A 1.2 m aileron needs a bearing near its middle, next to the rod that moves it. The bearing is carried by the wing's rear spar.

- Datum: spar axis; spar 28 mm in diameter.
- The aileron's 10 mm carbon shaft lies parallel, 47 mm aft, and turns ±20° in the bearing.
- One side can be bonded flat to a plywood rib at the spar.
- Around the shaft, stay inside a nose of 16 mm inner radius. The aileron has a 12 mm wide slot there, centred on that rib's face.
- Load: up to 125 N fore and aft from the control rod, and about 50 N vertically from the air.
- No lubrication; damp and dust.
- Required: 48 a year, two per aircraft.

The shaft needs a dry bearing and the spar needs a bonded ring, so one flat PA12 piece does both. Printed from powder, it needs no tool at 48 a year.

It is 4 mm thick, which leaves almost 2 mm to the nearer end of the aileron's slot. The spar ring has a 28.3 mm bore for glue and 36 mm outside diameter. A 17 mm wide arm leads to a 10.4 mm bearing hole; its rounded end has 8.5 mm radius, so the aileron's nose turns freely around it.

At the hole, 125 N on 6.6 x 4 mm gives about 5 MPa. The 50 N air load bends the arm where it leaves the ring: 50 N x 29 mm on 193 mm³ is about 8 MPa. Both are low for PA12. Wear in the bearing remains to be tested.

The model, in CadQuery:

```python
"""Hinge link. The aileron's middle bearing: it rings the rear spar and the hinge shaft.

The origin is on the shaft's axis, halfway through the thickness; x runs along the span and y aft, so the spar's axis lies at y = -47.
"""

import math
import cadquery as cq

CAMBER_SLOPE = 0.044
REAR_SPAR = dict(y=-205, d=28, bore=25.4, end=2193)
HINGE_Y = -158
HINGE_SHAFT = 10
HINGE_LINK = 4


def on_mean_line(y):
    return (y, -y * CAMBER_SLOPE)


spar = -math.dist(on_mean_line(HINGE_Y), on_mean_line(REAR_SPAR["y"]))
link = (
    cq.Workplane("YZ")
    .moveTo(spar / 2, 0)
    .slot2D(-spar + 17, 17)
    .extrude(HINGE_LINK / 2, both=True)
    .moveTo(spar, 0)
    .circle(REAR_SPAR["d"] / 2 + 4)
    .extrude(HINGE_LINK / 2, both=True)
    .moveTo(spar, 0)
    .circle(REAR_SPAR["d"] / 2 + 0.15)
    .moveTo(0, 0)
    .circle(HINGE_SHAFT / 2 + 0.2)
    .extrude(HINGE_LINK, both=True, combine="cut")
)

result = link
```
